Above a spinning sanding drum of 63.5 mm radius we need a lid that leads the dust into a suction hood; ten a year. Take the drum's axis as zero, with x toward the operator, the side to which the dust is thrown. The lid rests 70.5 mm above the axis on two strips, along T-slots for M6 at 350 mm either side of the machine's middle. Below it the arms leave 670 mm between them. Cross beams close the space at x = -59 and +79, and the front one ends 66.5 mm above the axis. The hood's mouth, 522 × 26 mm with rounded ends, stands over x = 0, 7 mm off the middle to the operator's right, on a foam gasket 12 mm wide all round. The lid bears only suction, and air should come from the operator's side.

A flat sheet does most of this, so I take 2 mm 5052, which folds well, cut by laser and with one bend.

The opening matches the hood's mouth, 522 × 26 mm, and leaves flat metal all round for the gasket. Along the opening's long edges the drum's surface is 8 mm below the sheet, and at its ends 7 mm.

To make the hood draw from the operator's side, the front edge is folded down as a baffle, 34 mm deep overall. Its lower edge is 38.5 mm above the axis and 4.5 mm from the abrasive. It is 666 mm wide, so it drops between the arms with 2 mm at each end, and it passes the front beam with 1 mm to spare. The rear edge is also 1 mm from its beam.

Four M6 screws hold the lid, at x = -41 and 54 on both slot lines, clear of the gasket.

The model, in CadQuery:

```python
"""Drum cover, drawn upside down: z = 0 is its top face, and z points down. x = 0 is over the drum's axis, and y points to the operator's left."""

import math
import cadquery as cq

SIDES = RIGHT, LEFT = -1, 1
CLEAR = {3: 3.4, 4: 4.5, 5: 5.5, 6: 6.6, 8: 9, 10: 11}
CELL = 30
HALF = CELL / 2
PLATE_R = 3
ARM_Y = 365
DRUM_X = 116
COVER_T, COVER_X, COVER_HALF, COVER_SCREWS = 2, (-54, 78), 362, (-41, 54)
BAFFLE_HALF, BAFFLE_LEG = 333, 30  # it shuts the front of the drum, so that the hood draws from the rear, where the dust is thrown
HOOD_ROOM = [(-1, 261, 13), (9, 261, 13), (179, 31.6, 23.5)]
UPPER_HOOD = cq.Vector(DRUM_X, 7, 882)  # middle of the mouth


def flange(x, half, leg, t, r):
    """A flange that is folded up from the low-x edge of a sheet on z = 0, from y = -half to half."""
    outer, c = t + r, math.sqrt(0.5)
    return (
        cq.Workplane("XZ")
        .moveTo(x, 0)
        .threePointArc((x - outer * c, outer - outer * c), (x - outer, outer))
        .lineTo(x - outer, outer + leg)
        .lineTo(x - r, outer + leg)
        .lineTo(x - r, outer)
        .threePointArc((x - r * c, outer - r * c), (x, t))
        .close()
        .extrude(half, both=True)
    )


ARM_SLOTS = (ARM_Y - HALF, ARM_Y + HALF)
MOUTH = (2 * HOOD_ROOM[0][1], 2 * HOOD_ROOM[0][2])

cover = (
    cq.Workplane("XY")
    .moveTo(sum(COVER_X) / 2, 0)
    .rect(COVER_X[1] - COVER_X[0], 2 * COVER_HALF)
    .extrude(COVER_T)
    .edges("|Z")
    .fillet(PLATE_R)
    .pushPoints([(0, -UPPER_HOOD.y)])
    .slot2D(*MOUTH, angle=90)
    .cutThruAll()
    .pushPoints([(x, s * ARM_SLOTS[0]) for x in COVER_SCREWS for s in SIDES])
    .circle(CLEAR[6] / 2)
    .cutThruAll()
    .union(flange(COVER_X[0], BAFFLE_HALF, BAFFLE_LEG, COVER_T, COVER_T))
)

result = cover
```
